- Carries a rear castor of an indoor robot, and a frame post on top of it. One is needed on the right and its mirror image on the left; 40 a year in all.
- Datum (right side): castor's swivel axis, x rearward, y outboard, at the plate's underside.
- Castor below: 60 square top, M5 screws from below on a 46 square.
- Four pillars, 12 across, hold the plate 40 above the floor, with M6 screws coming up through them: (38,38), (−38,38), (38,−38), (−24,−51).
- Post above: 20 square, M5 thread in its end, at (−22,−36).
- Load: 220 N upward, 20 off the swivel axis, if the robot is about to tip back; 64 N rearward, 45 below the plate, at a sill.
- Room: an inverter fills x below −35 where y is below −34; a curved wall has radius 43 about (13,13).

The pillars set the outline: I join their centres and add 7 mm all round. That clears the inverter's corner by 1.2 mm and the curved wall by about 0.6 mm, so the rim cannot grow.

It is laser-cut from 6 mm S235, then tapped and zinc plated. The thickness comes from the threads: M6 gets one diameter, and neither castor nor pillars need nuts. Bending asks for less. 220 N over the 76 mm pillar pitch is 4.2 N m, its 20 mm offset adds up to 4.4 N m and the sill 64 × 0.045 = 2.9 N m; across the tapped section that is about 24 N/mm².

The post is held by a screw from below through a plain 5.5 mm hole. That hole lies just outside the castor's top, so the screw's head has room.

Every hole goes straight through and none is countersunk. Turned over, the right plate is the left one.

The model, in build123d:

```python
"""Castor plate. The right one; turned over, it is the left."""

from build123d import *

CLEAR = {3: 3.4, 4: 4.5, 5: 5.5, 6: 6.6, 8: 8.4}  # clearance holes, ISO 273
RAIL_Y = 128
RAIL_POST_X = 267  # the rails bridge the inverter to a post on each rear castor plate
REAR_CASTOR = (50, 18, 20, 70, 60, 46, 38)
REAR_CASTOR_AT = (289, 164)
MOUNT_PILLARS, MOUNT_RIM, MOUNT_T = ((38, 38), (-38, 38), (-24, -51), (38, -38)), 7, 6  # one pillar stands aside for the inverter
QUADRANTS = ((-1, -1), (-1, 1), (1, -1), (1, 1))


def corners(pitch_x, pitch_y, centre=(0, 0)):
    return [(centre[0] + sx * pitch_x / 2, centre[1] + sy * pitch_y / 2) for sx, sy in QUADRANTS]


MOUNT_POST = (RAIL_POST_X - REAR_CASTOR_AT[0], RAIL_Y - REAR_CASTOR_AT[1])


def holes(points, diameter):
    """Round holes in the sketch that is open."""
    with Locations(*points):
        Circle(diameter / 2, mode=Mode.SUBTRACT)


with BuildPart() as plate:
    with BuildSketch():
        Polygon(*MOUNT_PILLARS, align=None)
        offset(amount=MOUNT_RIM)
        holes(MOUNT_PILLARS, 6)
        holes(corners(REAR_CASTOR[5], REAR_CASTOR[5]), 5)
        holes([MOUNT_POST], CLEAR[5])
    extrude(amount=MOUNT_T)

result = plate.part
```
